This piece joins the front and middle side rails of a toy car chassis and braces them to the steering servo above. One sits on each side.

- Datum: the axis of the lowest front pin. All pins run across the car, parallel to it.
- Pins of 4.8 mm pass at 0, 8, 16, 24 and 32 mm rearward, and one at 16 mm straight above the datum.
- Where a pin ends in this piece, its 5.3 mm lip needs a recess 0.8 mm deep in the far face. Pins may come from either side.
- The five lower pins each have a collar, 5.8 mm across, that reaches 0.75 mm into this piece's layer and needs a recess in the near face.
- Neighbours on both faces leave a layer 8 mm thick.
- A rod of 7.8 mm crosses 16 mm rearward and 8 mm above the datum; keep clear of it.
- The battery box's flat underside lies 3.9 mm above the datum, from 20 mm rearward; keep clear of that too.
- Bending in the upright plane: 0.12 N m.
- Indoor use, pushed together and pulled apart by hand.
- 100,000 a year.

Six pins in an L, and a rod close over the lower row, suit two plain arms, 7.4 mm wide and 7.8 mm thick. The long arm has five holes, the short one three; its middle hole is spare and keeps to the 8 mm grid.

Holes are 4.9 mm, with recesses of 6.0 × 0.8 mm at both faces, so pins snap in from either side. The rod's underside is at 8 − 3.9 = 4.1 mm and the arm's top at 3.7 mm, which leaves 0.4 mm. Under the battery box, at 3.9 mm, 0.2 mm is left.

The weakest section is through a hole, with a section modulus of about 47 mm³: 120 / 47 = 2.6 MPa, little for ABS.

It is injection moulded in two halves, gated at the end of the long arm. Pockets between the holes leave side walls of 1.15 mm and a 1.4 mm web, so it cools evenly. A draft of 0.6° runs from the middle to both faces.

At the inner corner of the L, the two nearest pockets at their full size would touch at the faces and be only 0.15 mm apart at the web, too thin a wall to mould. Both are therefore cut back to 0.4 mm from the corner's diagonal, which leaves a wall of 0.8 mm at the faces and, with its draft, slightly more at the web.

The model, in FreeCAD:

```python
"""L-beam 3x5, lying down: the lowest front pin is on the Z axis, X points rearward and Y up in the car; z = 0 is the middle of the thickness."""

import FreeCAD as App
import Part
from FreeCAD import Vector
from math import radians, tan

PITCH = 8.0
WIDE, THICK = 7.4, 7.8  # a beam across its holes, and along them
HOLE = 4.9  # for a pin of 4.8
RECESS, RECESS_DEPTH = 6.0, 0.8  # takes a pin's collar or lip, and leaves a wall beside it that fills
RING, SKIN, WEB = 7.2, 1.15, 1.4  # round a hole, along a beam's side, and under its pockets
DRAFT = 0.6
LEAN = tan(radians(DRAFT))
ORIGIN, Z_AXIS = Vector(0, 0, 0), Vector(0, 0, 1)


def polygon(points):
    """A face inside a closed row of points."""
    return Part.Face(Part.makePolygon(points + points[:1]))


def turned(points, angle=360):
    """The solid that a (radius, height) outline sweeps about Z, starting from +X."""
    return polygon([Vector(r, 0, z) for r, z in points]).revolve(ORIGIN, Z_AXIS, angle)


def bar(wide, length):
    """A bar along X from the origin, widest at z = 0 and drafted toward both faces."""
    top, tip = THICK / 2, wide / 2 - THICK / 2 * LEAN
    section = [(-tip, -top), (tip, -top), (wide / 2, 0), (tip, top), (-tip, top), (-wide / 2, 0)]
    return polygon([Vector(0, y, z) for y, z in section]).extrude(Vector(length, 0, 0))


def rounding(start, angle):
    """The round end of a beam about Z, from a start angle on."""
    top, tip = THICK / 2, WIDE / 2 - THICK / 2 * LEAN
    end = turned([(0, -top), (tip, -top), (WIDE / 2, 0), (tip, top), (0, top)], angle)
    return end.rotated(ORIGIN, Z_AXIS, start)


def pin_hole(height=THICK):
    seat, out = height / 2 - RECESS_DEPTH, height / 2 + 0.1
    half = [(HOLE / 2 + seat * LEAN, seat), (RECESS / 2 - RECESS_DEPTH * LEAN, seat), (RECESS / 2, out), (0, out)]
    return turned([(HOLE / 2, 0)] + half + [(r, -z) for r, z in half[::-1]])


def pocket():
    """The waisted pockets between two holes that lie along X."""
    top, floor = THICK / 2, WEB / 2
    side = WIDE / 2 - SKIN
    foot = side - (top - floor) * LEAN
    section = [(-foot, floor), (foot, floor), (side, top), (-side, top)]
    waist = polygon([Vector(-1.5, y, z) for y, z in section]).extrude(Vector(3, 0, 0))
    ring = Part.makeCone(RING / 2 + top * LEAN, RING / 2, top, Vector(PITCH / 2, 0, 0))
    waist = waist.cut(ring).cut(ring.rotated(ORIGIN, Z_AXIS, 180))
    return Part.makeCompound([waist, waist.mirror(ORIGIN, Z_AXIS)])


l_beam = bar(WIDE, 4 * PITCH).fuse([
    bar(WIDE, 2 * PITCH).rotated(ORIGIN, Z_AXIS, 90),
    rounding(180, 90),
    rounding(-90, 180).translated(Vector(4 * PITCH, 0, 0)),
    rounding(0, 180).translated(Vector(0, 2 * PITCH, 0)),
]).removeSplitter()

for k in range(4):
    l_beam = l_beam.cut(pocket().translated(Vector((k + 0.5) * PITCH, 0, 0)))
for k in range(2):
    l_beam = l_beam.cut(pocket().rotated(ORIGIN, Z_AXIS, 90).translated(Vector(0, (k + 0.5) * PITCH, 0)))

holes = [(k * PITCH, 0) for k in range(5)] + [(0, k * PITCH) for k in range(1, 3)]
for x, y in holes:
    l_beam = l_beam.cut(pin_hole().translated(Vector(x, y, 0)))

# a wall on the inner corner's diagonal, 0.8 thick at the faces, parts the two pockets there
wall = bar(0.8 + THICK * LEAN, 4.4 - 3.3).translated(Vector(3.3, 0, 0))
l_beam = l_beam.fuse(wall.rotated(ORIGIN, Z_AXIS, 45)).removeSplitter()

result = l_beam
Part.show(result)
```
